A mine drill rig stands on four upright hydraulic jacks, one at each corner. This part joins a jack to the end plate of the chassis.

- The end plate is 266 mm high and 25 mm thick. For each jack it has eight M20 threads: two upright rows 176 mm apart, four in each at 55 mm pitch, centred on the jack.
- The jack's barrel is 140 mm in diameter, with its axis 100 mm from the end plate's face.
- Two level ribs, 12 mm thick, are welded to the part's back. Their outer faces are level with the end plate's top and bottom edges.
- An upright bar 40 mm wide fills the space left between part and barrel.
- The jack thrusts upward with up to 165 kN.
- The screws must be reachable beside the barrel.
- Wet, dirty surroundings; 480 a year.

The thrust acts 100 mm from the joint, so the part passes on 165 kN of shear and 16.5 kN m of tipping. Shared by eight screws, that is about 21 kN of shear each. Tipping about the upper edge adds about 21 kN of pull on each bottom screw.

A flat plate of S355 does this, laser-cut and then drilled. It is 266 mm high, so that both ribs land on its ends and stiffen it just beyond the outer screws. At 216 mm wide it leaves 20 mm from each row's centre to the edge, enough to seat a 30 mm screw head fully. Those heads start 73 mm from the middle and so pass the barrel's 70 mm radius.

Only 30 mm lies between end plate and barrel. A thickness of 20 mm leaves 10 for the bar. The holes are 22 mm, the medium clearance for M20, since a welded jack won't match the threads exactly.

The part in build123d (millimetres):

```python
"""Jack flange, drawn lying flat: y points up on the rig, and z = 0 is the face on the end plate."""

from build123d import *

CLEAR = {8: 9, 10: 11, 12: 13.5, 16: 17.5, 20: 22, 24: 26, 30: 33}  # ISO 273 medium holes
LUG_T = 20
END_Z = (328, 594)
JACK_FLANGE_W = 216
JACK_SCREWS = (176, 55, 2, 4)
UP = (Align.CENTER, Align.CENTER, Align.MIN)


def grid_of(dx, dy, nx=2, ny=2):
    return [((i - (nx - 1) / 2) * dx, (j - (ny - 1) / 2) * dy) for i in range(nx) for j in range(ny)]


length = JACK_FLANGE_W
width = END_Z[1] - END_Z[0]
thickness = LUG_T
holes = grid_of(*JACK_SCREWS)
diameter = CLEAR[20]

with BuildPart() as part:
    Box(length, width, thickness, align=UP)
    if holes:
        with Locations(*holes):
            Hole(diameter / 2)

result = part.part
```
